A spring strut lifts the head of a saw. This is its lower, inner member. Distances run along the strut from the lower pin's centre.

- Pin: 13.94 mm in diameter, with 20.4 mm between its shoulders. The strut swings 58° on it.
- The spring pushes towards the pin with up to 1 kN. It sits on a 2 mm sheet seat, which lies between two 3 mm washers; the stack fills 50 to 58 mm, and all its holes are 10.5 mm. The stack must be held fast.
- The upper member is a tube with an 8 mm bore that slides over this part. Its mouth is at 124 mm with the head up and at 85 mm with the head down; the bore's bottom is then at 161 mm.
- Oily chips, and a stroke at every cut.
- 400 a year.

The rod has to carry the spring's push to the pin and keep the two halves of the strut in line. I turn it in one piece from 20 mm C45 bar and zinc-plate it.

The end is left at 20 mm and cross-reamed to 14 mm for the pin, which gives 0.4 mm of side play between the shoulders. At 1 kN the pin's pressure is about 1,000 / (14 x 20) = 4 MPa, low enough for a plain joint. Behind the eye the rod is necked to 14 mm, and then a 20 mm collar ends at 50 mm. The first washer rests on it.

The stack sits on a 10.4 mm seat, and an M10 nut draws it against the collar. The nut goes on with thread-locker, so that the strokes don't work it loose.

Beyond the thread the rod is 7.9 mm across and slides in the 8 mm bore. It ends at 150 mm. That leaves 26 mm inside the tube with the head up, and 11 mm to the bore's bottom with the head down.

CAD program (OpenSCAD, mm):

```openscad
// Spring rod.

$fn = 96;
eps = 0.01;

PLATE = 2;
EYE_D = 20;
SPRING_SEAT = 55;
SEAT_WASHER = 3;

ROD_COLLAR = SPRING_SEAT - PLATE - SEAT_WASHER;
ROD_NUT = SPRING_SEAT + SEAT_WASHER;
ROD_THREAD = ROD_NUT + 14;
ROD_END = 150;
ROD_NECK = [[7, 11], [EYE_D, 11], [EYE_D, ROD_COLLAR - 4], [7, ROD_COLLAR - 4]];

edge = 0.5;
ROD_PROFILE = [
    [0, -10],
    // eye and collar
    [EYE_D / 2 - edge, -10],
    [EYE_D / 2, -10 + edge],
    [EYE_D / 2, ROD_COLLAR - edge],
    [EYE_D / 2 - edge, ROD_COLLAR],
    // spring seat
    [10.4 / 2, ROD_COLLAR],
    [10.4 / 2, ROD_NUT - 0.3 - edge],
    [10.4 / 2 - edge, ROD_NUT - 0.3],
    // undercut
    [7.7 / 2, ROD_NUT - 0.3],
    [7.7 / 2, ROD_NUT + 2.7],
    // thread
    [10 / 2 - edge, ROD_NUT + 2.7],
    [10 / 2, ROD_NUT + 2.7 + edge],
    [10 / 2, ROD_THREAD - edge],
    [10 / 2 - edge, ROD_THREAD],
    // rod
    [7.9 / 2, ROD_THREAD],
    [7.9 / 2, ROD_END - edge],
    [7.9 / 2 - edge, ROD_END],
    [0, ROD_END],
];

module rod() {
    rotate_extrude() polygon(ROD_PROFILE);
}

module neck() {
    rotate_extrude() polygon(ROD_NECK);
}

module centre_hole() {
    rotate_extrude()
        polygon([
            [0, ROD_END - 2.2],
            [1.27, ROD_END],
            [1.27, ROD_END + eps],
            [0, ROD_END + eps],
        ]);
}

module eye_hole() {
    rotate([0, 90, 0]) cylinder(h = 2 * EYE_D, d = 14, center = true);
}

difference() {
    rod();
    neck();
    centre_hole();
    eye_hole();
}
```
